We need a cover over each rear wheel of a toy car, 100,000 a year for 50,000 cars. It keeps fingers and hanging wires off the tread.

Measure from the rear axle's axis and the car's middle plane. The tyre has a radius of 33.5 mm and lies from 40 to 64 mm out; it floats 0.5 mm sideways. The deck's top is 16 mm above the axle and its edge is 30.5 mm out. In the deck, 25 mm out and centred on the axle, is a slot of 2.5 x 14.1 mm, long side fore and aft. It is straight for 3 mm and has small ribs that grip a plug 2.4 x 14 mm with about 30 N. A flat step, level with the deck, lies in front of the wheel from 34 mm ahead of the axle onward, and reaches 60 mm out.

A child pushes the cover on and pulls it off by hand. Dry use.

One shape can serve both sides if it is the same fore and aft, so I make it symmetrical about the axle and turn it half round for the other side. That saves a mould.

It is injection moulded in ABS, which takes repeated plugging. The arch has a 1.3 mm wall and a flat top 38.8 mm above the axle, which leaves 4 mm over the tread. The outer side is open under a narrow lip, still 2.7 mm clear of the tyre. Through that opening the mould's core can lean out and shut on the cavity.

To keep fingers off the tread over its whole width, the arch reaches 64.5 mm out, as far as the tyre does when it floats outward. An arch 6 mm narrower would leave the tyre's outer 5.5 mm bare, and 6 mm when it floats outward.

The ends stop 18.5 mm above the axle, so the front one passes 2.5 mm over the step. Only the middle of the inner wall goes down to the deck. There a foot 2 mm thick and 32 mm long rests on the deck and carries the plug, 2.4 x 14 mm and 5 mm long. Its last 2 mm are pointed, so that a child finds the slot.

CAD program (CadQuery, mm):

```python
"""Wing.

x runs out from the car's middle plane, y from the rear axle to the rear, z up from the floor, which is 33.5 mm under the axle.
"""

from math import pi, radians, tan
import cadquery as cq

WALL = 1.5
DRAFT = 1
RIB_DRAFT = 0.6
INSIDE_R = WALL / 2
LAND = 3  # straight length of a socket
TONGUE_L, TONGUE_T, TONGUE_H, POINT_ANGLE = 14, 2.4, 5, 12  # the plug
DECK_Z = 49.5
WING_SLOT_X = 25
WING_X, WING_W, WING_Z = 35, 29.5, 72.3  # reaches as far out as the tyre floats
WING_TOP, WING_TIP, WING_KNEE_Z, WING_TIP_Z = 19.5, 36, 56, 52
WING_RIM, WING_BAND = 2.6, (10, 0.4)
WING_WALL, WING_SIDE_T, WING_FOOT_T, WING_FOOT_X, WING_FOOT_L = 1.3, 1.6, 2, 21, 34


def lean(height, angle=DRAFT):
    """How far a drafted face moves over a height."""
    return abs(height) * tan(radians(angle))


def block(size, z0, z1, at=(0, 0), angle=DRAFT):
    """A drafted box, at true size on z0."""
    plane = cq.Plane(origin=(*at, z0), xDir=(1, 0, 0), normal=(0, 0, z1 - z0))
    return cq.Workplane(plane).rect(*size).extrude(abs(z1 - z0), taper=angle)


def rib(size, tip, root, at=(0, 0), angle=RIB_DRAFT):
    """A rib, at true size on its tip."""
    grown = [side + 2 * lean(tip - root, angle) for side in size]
    return block(grown, root, tip, at, angle=angle)


def tongue(size, top, at):
    """A flat plug that points down, straight over its land and then pointed."""
    land = block(size, top, top - LAND, at, angle=0)
    return land.union(block(size, top - LAND, top - TONGUE_H, at, angle=POINT_ANGLE))


def wing_outline(inset, foot):
    """The wing's arch in (y, z), the same before and behind the axle."""
    knee = inset * tan(pi / 8)
    side = [(WING_TIP - inset + lean(WING_KNEE_Z - foot, 3), foot), (WING_TIP - inset, WING_KNEE_Z - knee), (WING_TOP - knee, WING_Z - inset)]
    return [*side, *[(-y, z) for y, z in reversed(side)]]


def wing_body(inset=0, foot=DECK_Z):
    arch = cq.Workplane("YZ").polyline(wing_outline(inset, foot)).close().extrude(2 * WING_X)
    width = WING_W - 2 * inset + 2 * lean(WING_Z - foot, RIB_DRAFT)
    return arch.intersect(block((width, 99), foot, WING_Z + 1, (WING_X + WING_W / 2, 0), angle=RIB_DRAFT))


def wing_opening():
    """The outer side is open under a narrow rim."""
    return (
        cq.Workplane("YZ")
        .workplane(offset=WING_X + WING_W / 2)
        .polyline(wing_outline(WING_RIM, DECK_Z - 1))
        .close()
        .extrude(WING_W)
    )


opening = (
    wing_opening()
    .union(
        cq.Workplane("XY", origin=(WING_X, 0, WING_TIP_Z - 10))
        .box(3 * WING_W, 3 * WING_TIP, 10, centered=(True, True, False))
    )
    .cut(block((8, WING_FOOT_L), WING_Z, DECK_Z - 1, (WING_X, 0)))
)

# every edge of the room is rounded but for those of its mouth
room = (
    wing_body(WING_WALL, DECK_Z - 1)
    .cut(rib((2 * WING_SIDE_T, 3 * WING_TIP), DECK_Z - 2, WING_Z, (WING_X - 0.2, 0)))
    .edges("not <Z")
    .fillet(WING_WALL / 2)
)

wing = (
    wing_body()
    .cut(room)
    .cut(opening)
    .union(block((WING_BAND[0], 2 * WING_TOP - 2), WING_Z, WING_Z + WING_BAND[1], (WING_X + WING_W / 2, 0), angle=20))
    .union(block((WING_X + 0.5 - WING_FOOT_X, WING_FOOT_L - 2), DECK_Z, DECK_Z + WING_FOOT_T, ((WING_X + 0.5 + WING_FOOT_X) / 2, 0)))
    # where the foot meets the side
    .edges(cq.selectors.NearestToPointSelector((WING_X, 0, DECK_Z + WING_FOOT_T)))
    .fillet(INSIDE_R)
    .union(tongue((TONGUE_T, TONGUE_L), DECK_Z, (WING_SLOT_X, 0)))
)

result = wing
```
